Behind the back panel of a stair-climbing hand truck stands a braking resistor that may reach 150 °C on a long descent, while taking in about 190 W. Hands must be kept off it without stopping its draught. The resistor is upright, 165 mm high over its ears, 60 mm wide and 30 mm deep, and its rear face stands 40.5 mm from the panel. Four M4 studs point rearward from the panel, 70 mm above and below the resistor's middle and 51 mm to either side. A 6 mm lead comes in from above, 18 mm to the right of the middle, seen from behind. The truck is knocked about in vans; 400 are made a year.

Heat leaves by air rising past the resistor, so the guard is a box with openings low, high and behind. I fold it from 1.52 mm 5052 aluminium, which bends without cracking: 185 x 82 mm and 52 mm deep. That leaves 8 to 10 mm of air between the resistor and each wall.

The slots are 6 mm wide, too narrow for a finger, at a pitch of 11 mm. Fifteen run across the rear face. The bottom has six. The top has three, beside a 16 mm hole whose grommet protects the lead.

Flanges of 17 mm along both sides rest on the panel and carry the four holes for the studs, so nuts hold it and it comes off while the resistor stays on the panel. The lead runs through a closed hole, so it has to be unplugged at the controller and drawn out before the guard is quite free. The folded corners stay open by 0.5 mm and need no welding. It is tumbled, so that no slot has a sharp edge, and powder coated.

CAD program (CadQuery, mm):

```python
"""Resistor guard. Keeps hands off the braking resistor; air rises through its slots. Its X points down and its Z forward; the origin is in the middle of its rear face, 52 behind the panel"""

import cadquery as cq

SIDES = (-1, 1)  # both ways from the middle
T_THIN = 1.52
CORNER_GAP, CORNER_RELIEF = 0.5, 1.5
CLEAR = {3: 3.4, 4: 4.5, 5: 5.5, 6: 6.6, 8: 9, 10: 10.4, 16: 16.5, 20: 20.3}
RESISTOR = (135, 60, 30)
RESISTOR_LEAD = -18
RESISTOR_POST = (7.1, 12)
CAGE, CAGE_FLANGE, T_CAGE, CAGE_SLOT, CAGE_PITCH, CAGE_GROMMET = (185, 82, 52), 17, T_THIN, 6, 11, (16, 12)  # its guard
CAGE_STUDS = [(s * 70, k * (CAGE[1] / 2 + 10)) for s in SIDES for k in SIDES]

UPWARD = (True, True, False)


def folded_pan(size, flange, t):
    """Four walls, of which the two on Y have a flange. The origin is under the middle of its floor."""
    x, y, top = size[0] / 2, size[1] / 2, size[2]
    short, wing = 2 * t + CORNER_RELIEF, t + CORNER_GAP
    hat = (
        cq.Workplane("YZ")
        .hLineTo(y - 2 * t)
        .tangentArcPoint((2 * t, 2 * t))
        .vLineTo(top - 2 * t)
        .tangentArcPoint((t, t))
        .hLineTo(y + flange)
        .vLineTo(top)
        .hLineTo(y + t)
        .tangentArcPoint((-2 * t, -2 * t))
        .vLineTo(2 * t)
        .tangentArcPoint((-t, -t))
        .hLineTo(0)
        .mirrorY()
        .extrude(x - short, both=True)
    )
    channel = (
        cq.Workplane("XZ")
        .hLineTo(x - 2 * t)
        .tangentArcPoint((2 * t, 2 * t))
        .vLineTo(top)
        .hLineTo(x - t)
        .vLineTo(2 * t)
        .tangentArcPoint((-t, -t))
        .hLineTo(0)
        .mirrorY()
        .extrude(y - short, both=True)
    )
    pan = hat.union(channel)
    base = cq.Workplane("XY", origin=(0, 0, short))
    for s in SIDES:
        pan = pan.union(base.center(0, s * (y - t / 2)).box(2 * (x - wing), t, top - 2 * short, centered=UPWARD))
        pan = pan.union(base.center(s * (x - t / 2), 0).box(t, 2 * (y - CORNER_GAP), top - short, centered=UPWARD))
    return pan


LEAD_HIGH = CAGE[2] + T_THIN - RESISTOR_POST[1] - RESISTOR[2] / 2  # over the guard's floor

(long, wide, high), t = CAGE, T_CAGE
stud_holes = cq.Workplane("XY", origin=(0, 0, high)).pushPoints(CAGE_STUDS).circle(CLEAR[4] / 2).extrude(-t)
floor_slots = cq.Workplane("XY").rarray(CAGE_PITCH, 1, 15, 1).slot2D(wide - 24, CAGE_SLOT, 90).extrude(t)
lower_slots = (
    cq.Workplane("YZ", origin=(long / 2 - t, 0, LEAD_HIGH))
    .rarray(CAGE_PITCH, 1, 6, 1)
    .slot2D(RESISTOR[2], CAGE_SLOT, 90)
    .extrude(t)
)
upper_openings = (
    cq.Workplane("YZ", origin=(-long / 2, 0, LEAD_HIGH))
    .pushPoints([(k * CAGE_PITCH, 0) for k in (0.5, 1.5, 2.5)])
    .slot2D(RESISTOR[2], CAGE_SLOT, 90)
    .pushPoints([(RESISTOR_LEAD, 0)])
    .circle(CAGE_GROMMET[0] / 2)
    .extrude(t)
)

result = (
    folded_pan(CAGE, CAGE_FLANGE, t)
    .cut(stud_holes)
    .cut(floor_slots)
    .cut(lower_slots)
    .cut(upper_openings)
)
```
